- Closes the right side of a robot's forearm over a belt drive, and keeps out weld spatter and grinding dust.
- Datum: the flat machined side of the forearm, with x = 0 at the wrist's bend axis and x negative toward the elbow.
- The side is about 110 mm high and ends in a 66 mm radius about x = 0. At x = −416 a flange stands in the way. Two M6 screw heads on it, 45 mm above and below the middle of the side, reach to x = −408.4 and stand out past the datum.
- Openings to close: 111 mm diameter at x = 0; 126 × 72 mm at x = −130; 116 × 80 mm at x = −249.8; 68 × 76 mm at x = −340.
- Turning parts inside: pulleys at x = 0 and x = −249.8, with 43 mm caps and screw heads up to 13.35 mm out of the datum. The belt between them reaches 11.75 mm out.
- The forearm's width limit leaves 28 mm outside the datum.
- No working load beyond knocks and a leaning hand. It comes off for belt changes.
- 400 a year.

Spatter rules out a plain plastic shell, and the shape is a long shallow dome with a flat rim. At 400 a year that suits a sand casting in A356, painted, with only the sealing face, the holes and two reliefs machined.

The rim is 5 thick. It runs from x = −411 to the 66 radius at the tip and is 108 high, so it covers all four openings and stops 5 short of the flange. Its two corners there have a 38 radius, which clears the flange's screw heads by almost 5. Eight M4 screws through it press the face onto liquid gasket.

The dome rises to 18 with a wall of 3.5, which leaves 14.5 inside. That clears the belt, but only 1.15 would remain over the screw heads, and a cast surface varies. So I bore a relief of 50 diameter over each pulley, 15 deep from the sealing face. The gap there is a machined 1.65, and 3 of wall is left.

The dome's sides have at least 4° of draft and its top edge a 10 radius.

CAD program (FreeCAD, mm):

```python
"""Right forearm cover."""

import math
import FreeCAD as App
import Part
from FreeCAD import Vector

UP = Vector(0, 0, 1)
CLEARANCE = {3: 3.4, 4: 4.5, 5: 5.5, 6: 6.6, 8: 9, 10: 11, 12: 13.5, 16: 18}

TIP_RADIUS = 66
J5_MOTOR_X = -249.8  # belt 650-5M
SIDE_COVER_END, SIDE_COVER_HALF, SIDE_COVER_RIM, SIDE_COVER_DEPTH, SIDE_COVER_WALL = -411, 54, 5, 18, 3.5
PULLEY_RELIEF = (50, 15)  # milled into a cover over each pulley: across, and deep from the sealing face
SIDE_COVER_HOLES = [(SIDE_COVER_END + 6.5, 0), (TIP_RADIUS - 5.5, 0), *((x, y) for x in (-277, -158, -55) for y in (-48, 48))]


def oblong(u0, u1, v0, v1, radius, z):
    """A rectangular wire with rounded corners, at height z."""
    centres = [(u1 - radius, v1 - radius), (u0 + radius, v1 - radius), (u0 + radius, v0 + radius), (u1 - radius, v0 + radius)]
    arcs = [Part.makeCircle(radius, Vector(u, v, z), UP, 90 * i, 90 * i + 90) for i, (u, v) in enumerate(centres)]
    edges = []
    for arc, after in zip(arcs, arcs[1:] + arcs[:1]):
        start = arc.valueAt(arc.LastParameter)
        end = after.valueAt(after.FirstParameter)
        edges += [arc, Part.LineSegment(start, end).toShape()]
    return Part.Wire(edges)


def round_top(solid, top, radius):
    return solid.makeFillet(radius, [e for e in solid.Edges if e.CenterOfMass.z > top - 0.01])


def prism(u0, u1, half, radius, z, top, draft, edge=0):
    """A prism that narrows by its draft, with its far edge rounded."""
    by = (top - z) * math.tan(math.radians(draft))
    solid = Part.makeLoft([
        oblong(u0, u1, -half, half, radius, z),
        oblong(u0 + by, u1 - by, -half + by, half - by, radius, top),
    ], True, True)
    return round_top(solid, top, edge) if edge else solid


def spun(r0, r1, z, top, edge):
    """A cone about the tip's axis, with its far edge rounded."""
    return round_top(Part.makeCone(r0, r1, top - z, Vector(0, 0, z)), top, edge)


def side_cover_dome(wall):
    half, radius, top = SIDE_COVER_HALF - 12 - wall, TIP_RADIUS - 12 - wall, SIDE_COVER_DEPTH - wall
    start = -12 if wall else 1
    flare = (1 - start) * math.tan(math.radians(4))
    ridge = prism(SIDE_COVER_END + 13 + wall - flare, 10 + flare, half + flare, 26 - wall, start, top, 4, edge=10 - wall)
    return ridge.fuse(spun(radius + flare, radius - 1.5, start, top, 10 - wall)).removeSplitter()


def side_cover_outside():
    """z runs outward from the forearm's cheek."""
    rim = prism(SIDE_COVER_END, 10, SIDE_COVER_HALF, 38, -2, SIDE_COVER_RIM, 3)
    rim = rim.fuse(spun(TIP_RADIUS, TIP_RADIUS - 0.4, -2, SIDE_COVER_RIM, 1)).removeSplitter()
    return rim.fuse(side_cover_dome(0)).removeSplitter()


cover = side_cover_outside().cut(side_cover_dome(SIDE_COVER_WALL))

# sealing face
cover = cover.cut(Part.makeBox(TIP_RADIUS - SIDE_COVER_END + 4, 140, 4, Vector(SIDE_COVER_END - 2, -70, -4)))

# pulley relief
d, depth = PULLEY_RELIEF
for x in (0, J5_MOTOR_X):
    cover = cover.cut(Part.makeCylinder(d / 2, 2, Vector(x, 0, depth - 2)))

# screw holes
for x, y in SIDE_COVER_HOLES:
    cover = cover.cut(Part.makeCylinder(CLEARANCE[4] / 2, SIDE_COVER_RIM + 2, Vector(x, y, -1)))

result = cover.removeSplitter()
Part.show(result)
```
